Design the front skin of a wheeled robot platform. It closes the gap between deck and front bumper.

Positions are ahead of the column's axis, to either side of the middle, and above the floor:
- Deck: 1.5 mm sheet, top at 304 up to 55 ahead, then curving down on a radius of 420. Its front edge lies 345 ahead in the middle and 258 ahead at 316 to the side.
- M4 screws through the deck: 335 ahead in the middle, 324 at ±160, 292 at ±255. They are driven from above, and nobody can reach underneath.
- Bumper: top edge at 115, front face 332 ahead.
- Side skins: they meet this one on 45° lines, where the distance to the side less the distance ahead is 58.

The bumper is to take the knocks. The skin is painted, works indoors, and must leave the platform together with the deck. Ten are needed a year; steel moulds and glass laminate are out.

At ten a year, a wide, thin, curved skin suits vacuum forming in ABS, 3 mm thick. The tool is cheap and the surface takes paint.

The section starts as a flange under the deck, rolls out into a rounded bulge, and turns back in above the bumper. I draw it forwards off the tool. The deck falls by 28 to 44° where the flange follows it, so the flange has ample draft without any change to its shape.

The lower edge is at 116 mm, 1 mm above the bumper. Both ends are routed at 45°, set back so that a narrow, even seam is left to the side skins.

With its face at 332, the bumper does not shield the skin: in the middle the bulge reaches 365 mm ahead, 33 mm beyond that face, so a wall strikes the ABS first. A flatter bulge can't cure this, since the deck's edge alone lies 13 mm beyond the face. I therefore ask the bumper's designer to bring the face forward by 40 mm, to 372 mm ahead and 7 mm beyond the bulge, and to lengthen the upper lip by as much, so that it still reaches back under the skin. The corner pieces stay, and the bumper's ends are turned back to meet them. Of the chassis designer I ask that the floor pan's front edge, which carries the bumper, and the five range sensors behind the bumper's windows come forward by the same 40 mm; left where they are, the sensors would look into the edges of the windows. The skin suits the bumper's new place as it is, because the bumper's top edge stays at 115. Until the bumper stands there, the skin takes the knocks.

Five 8 mm holes in the flange take rubber well nuts with M4 threads. A screw from above swells the nut under the panel, so no hand is needed below. The rubber also forgives the scatter of a formed part.

The part in build123d (millimetres):

```python
"""Nose."""

import functools
from math import asin, cos, degrees, radians, sin
from build123d import *

WALL = 3
DECK_TOP, DECK_SHEET = 304, 1.5
DECK_FLAT, DECK_ROLL = (-55, 570), 420  # the deck is flat between these two lines, and curves down at this radius beyond them
CORNER_SEAM = 58  # the corner seams run at 45 degrees, where |y| + x is this
PANEL_INSIDE = 308  # the side panels reach in to here
RIM = [
    (-345, 0, 0, 17, 28, 56, -6, -17, 20),
    (-342, 80, 3, 17, 28, 58, -5, -14, 20),
    (-331, 160, 8, 20, 29, 62, 0, -3, 22),
    (-312, 228, 18, 27, 32, 67, 8, 18, 22),
    (-286, 281, 32, 35, 33, 70, 17, 52, 24),
    (-258, 316, 45, 42, 34, 72, 24, 77, 26),
    (-224, 336, 64, 46, 34, 73, 26, 58, 30),
    (-178, 348, 80, 51, 34, 75, 28, 38, 40),
    (-110, 355, 88, 58, 34, 77, 30, 30, 55),
    (-30, 355, 90, 68, 34, 76, 32, 30, 65),
    (60, 349, 90, 82, 34, 75, 39, 36, 70),
    (160, 339, 90, 98, 34, 75, 50, 46, 70),
    (260, 332, 90, 109, 34, 75, 57, 53, 70),
]
FENDER = [
    (370, 298, 365, 222, 335, 20, 111, 35),
    (490, 297, 445, 216, 390, 20, 112, 38),
    (590, 295, 492, 196, 425, 20, 112, 44),
    (668, 281, 517, 165, 450, 18, 112, 56),
    (714, 238, 530, 128, 468, 14, 112, 62),
    (754, 171, 537, 88, 482, 6, 111, 64),
    (790, 98, 541, 46, 492, -12, 110, 66),
    (815, 10, 543, -5, 498, -45, 109, 68),
]
BUMPER_HIGH = 115
HOOD_TOP = 462
WELL = 8  # hole for a well nut M4


def spun(profile):
    """The solid of a profile of (radius, z) about z."""
    with BuildPart() as part:
        with BuildSketch(Plane.XZ):
            Polygon(*profile, align=None)
        revolve(axis=Axis.Z)
    return part.part


def ring(inner, outer, z0, z1):
    return spun([(inner / 2, z0), (outer / 2, z0), (outer / 2, z1), (inner / 2, z1)])


def prism(points, z0, z1):
    with BuildPart() as part:
        with BuildSketch(Plane.XY.offset(z0)):
            Polygon(*points, align=None)
        extrude(amount=z1 - z0, dir=(0, 0, 1))
    return part.part


def cut(places, tool):
    add([p * tool for p in places], mode=Mode.SUBTRACT)


def drill(places, d, depth, above=0):
    """Plain holes, into the face at each place."""
    cut(places, ring(0, d, -depth, above))


def deck_slope(x):
    """Degrees by which the deck rises toward the rear."""
    return degrees(asin((max(DECK_FLAT[0] - x, 0) + min(DECK_FLAT[1] - x, 0)) / DECK_ROLL))


def deck_z(x):
    return DECK_TOP - DECK_ROLL * (1 - cos(radians(deck_slope(x))))


def under_deck(x, depth):
    return deck_z(x) - depth / cos(radians(deck_slope(x)))


def smooth(net):
    """The cubic curve that a net of points draws."""
    return Edge.make_bspline(net, [0] * 3 + list(range(len(net) - 2)) + [len(net) - 3] * 3, 3)


def rim_section(row, side=-1, sideways=False):
    """The inside of the body at one row of RIM: flange under the deck, bulge, hollow, wall. A panel that is drawn sideways has draft on its flange."""
    x, y, way, bulge, widest, ends, hollow, foot, soft = row
    out, under = Vector(-cos(radians(way)), side * sin(radians(way))), DECK_SHEET + WALL + (1.8 if sideways else 1.4)
    edge, draft = Vector(x, side * y, under_deck(x, under)), 0.03 + 0.04 * out.X**2 if sideways else sin(radians(way)) ** 4 * 0.03
    flange = [Vector(p.X, p.Y, under_deck(p.X, under) - draft * r) for r in (min(-70, x + 235), -20, 0.3 * bulge) for p in [edge + out * r]]
    drop = edge.Z - flange[-1].Z
    net = [(0.85 * bulge, drop + 0.25 * widest), (1.04 * bulge, widest), (bulge, ends - 14), ((bulge + hollow) / 2, ends), (hollow, ends + 0.3 * soft),
           (0.75 * hollow + 0.25 * foot, ends + soft), (foot, (ends + soft + edge.Z - 20) / 2), (foot, edge.Z - 20)]
    return smooth(flange + [edge + out * r - Vector(0, 0, s) for r, s in net])


def fender_section(row):
    """The same at one row of FENDER, where the section leans round the wheel arch."""
    *corners, bulge, widest = row
    edge, arch, foot = (Vector(x, -RIM[-1][1], z) for x, z in zip(corners[::2], corners[1::2]))
    down, on, wall = (arch - edge).normalized(), foot - arch, RIM[-1][7]
    net = [(edge - down * 2.1, -70), (edge - down * 0.6, -20), (edge + down, 0.3 * bulge), (edge + down * 0.25 * widest, 0.85 * bulge), (edge + down * widest, 1.04 * bulge),
           (arch - down * 14, bulge), (arch, (bulge + wall) / 2), (arch + on * 0.11, wall + 1), (arch + on * 0.36, wall), (arch + on * 0.68, wall), (foot, wall)]
    return smooth([p - Vector(0, r, 0) for p, r in net])


@functools.cache
def rim_face(part):
    """The inside of the "nose" or of the near "side"."""
    sections = {"nose": [rim_section(r, 1) for r in RIM[7:0:-1]] + [rim_section(r) for r in RIM[:8]],
                "side": [rim_section(r, sideways=True) for r in RIM[3:]] + [fender_section(r) for r in FENDER]}[part]
    return Shell.make_loft([Wire([s]) for s in sections]).faces()[0]


@functools.cache
def rim_sheet(part, inner=0, outer=WALL, span=(0, 1), rows=56, columns=48):
    """The sheet that lies on that face, from inner to outer."""
    face = rim_face(part)
    out = 1 if face.normal_at(0.45, 0.5).dot(face.position_at(0.45, 0.5) - Vector(0, 0, 150)) > 0 else -1
    grid = [[(face.position_at(i / columns, v), face.normal_at(i / columns, v) * out) for i in range(columns + 1)] for k in range(rows + 1) for v in [span[0] + (span[1] - span[0]) * k / rows]]
    skins = [Shell.make_loft([Wire([Edge.make_spline([p + n * d for p, n in row], parameters=list(range(columns + 1)))]) for row in grid]).faces()[0] for d in (inner, outer)]
    rims = [Face.make_surface_from_curves(a, b) for a, b in zip(skins[0].edges(), skins[1].edges())]
    return Solid(Shell(skins + rims)).fix()


def corner_plan(side, gap):
    """Two points of a corner seam in plan, moved back by gap."""
    return [(CORNER_SEAM + gap - y, side * y) for y in (PANEL_INSIDE, 500)]


def on_deck(x, y, depth=0):
    """A place on the deck, or so far under its top."""
    return Pos(x, y, deck_z(x)) * Rot(0, -deck_slope(x), 0) * Pos(0, 0, -depth)


NOSE_SCREWS = [on_deck(x, side * y) for x, y in ((-324, 160), (-292, 255)) for side in (-1, 1)] + [on_deck(-335, 0)]

with BuildPart() as nose:
    add(rim_sheet("nose"))
    add(prism(corner_plan(-1, -1) + corner_plan(1, -1)[::-1], BUMPER_HIGH + 1, HOOD_TOP), mode=Mode.INTERSECT)
    drill(NOSE_SCREWS, WELL, 12)

result = nose.part
```
